Two gas struts help to raise the heavy hood of a cleaning robot, and each strut end needs a bracket that holds its 10 mm pivot pin 64 mm off a 3 mm plate. The strut's eye is 8 mm wide and 20 mm across and pushes with up to 430 N at 21° to the plate; as the hood opens, the strut turns by 50° at its lower end. Fully open, one of the struts locks, and must prop the hood even with a full water tank: 1,100 N of water 0.44 m from the hood's hinge, on a strut 0.365 m from it, and some 200 N for the hood itself make about 1,500 N, at 71° to the plate at the strut's lower end and 26° at its upper end. Two 6.6 mm holes in the plate lie 24 mm apart along the strut, 27.5 mm to one side of its mid-plane and evenly about the pin, and they can be reached only from the plate's far side; 1,200 brackets a year work in damp air.

One bracket serves all four places. I laser cut it from 8 mm stainless sheet and bend it once, which needs no tool and no paint in the damp.

The upright stands 0.5 mm beside the eye, so the push acts only 8.5 mm from the middle of the sheet. The foot turns away from the strut and leaves its swing free. Along the plate the push is 430 × cos 21° = 401 N. At the middle of the foot, 60 mm below the pin, the upright is 44 mm wide: 24,100 / (8 × 44² / 6) = 9 MPa. Above 24 mm it tapers to 22 mm at its rounded top. The foot has it harder: its screws stand 19 mm aside of the upright, so the same moment twists it, with 24,100 / (0.29 × 44 × 8²) = 30 MPa of shear. In shear this steel yields at about 120 MPa.

The locked strut sets the thickness. At the upper end 1,500 × cos 26° × 60 = 81,000 N mm twist the foot. In a 4 mm sheet that would be 370 MPa, three times what it can take, and the propped hood could sink on someone. In the 8 mm sheet it is 81,000 / (0.29 × 44 × 8²) = 99 MPa. The inside radius is 8 mm too, and the thickness lies on the side away from the eye. The pivot pin has to reach through 8 + 0.5 + 8 = 16.5 mm, so I ask its designer for that grip, 4 mm more than a 4 mm sheet would need.

The pin's hole is reamed to 10 mm for a close fit on the pin. Because screws can come only from the far side, the foot has two tapped M6 holes. Common clinch nuts are too soft to bite in stainless sheet, and 8 mm is thick enough for the thread itself. The holes are drilled after bending, because they begin only 4.5 mm from the bend, which would pull them out of round. The usual 64 mm die for such sheet needs a leg of at least 45 mm to rest on, so the foot is cut to come out 50 mm long, and is milled back to 34 mm when the holes are drilled.

The model, in CadQuery, shows the finished bracket, with its threads as plain 6 mm holes.

```python
"""Strut bracket. The plate's face is z = 0, the pin lies over x = 0, and the strut's mid-plane is y = -4.5."""

import cadquery as cq

PIVOT_HOLE = 10
STRUT_LUG = 64

SHEET_T = 8  # the locked strut would twist a thinner foot
STRUT_SCREWS = [(-12, 23), (12, 23)]

top = STRUT_LUG + 12

bent = (
    cq.Workplane("YZ")
    .polyline([(0, 0), (34, 0), (34, SHEET_T), (SHEET_T, SHEET_T), (SHEET_T, top), (0, top)])  # the foot is bent 50 long, and milled to 34
    .close()
    .extrude(22, both=True)
    .edges("|X and <Y and <Z")
    .fillet(2 * SHEET_T)
    .edges(cq.selectors.NearestToPointSelector((0, SHEET_T, SHEET_T)))
    .fillet(SHEET_T)
)

front = (
    cq.Workplane("XZ")
    .polyline([(-22, 0), (22, 0), (22, 24), (11, top), (-11, top), (-22, 24)])
    .close()
    .extrude(60, both=True)
    .edges("|Y and >Z")
    .fillet(9)
)

pivot = cq.Workplane("XZ", origin=(0, 0, STRUT_LUG)).circle(PIVOT_HOLE / 2).extrude(-SHEET_T)
screws = cq.Workplane("XY").pushPoints(STRUT_SCREWS).circle(6 / 2).extrude(SHEET_T)  # drilled and tapped M6 after bending

result = bent.intersect(front).cut(pivot).cut(screws)
```
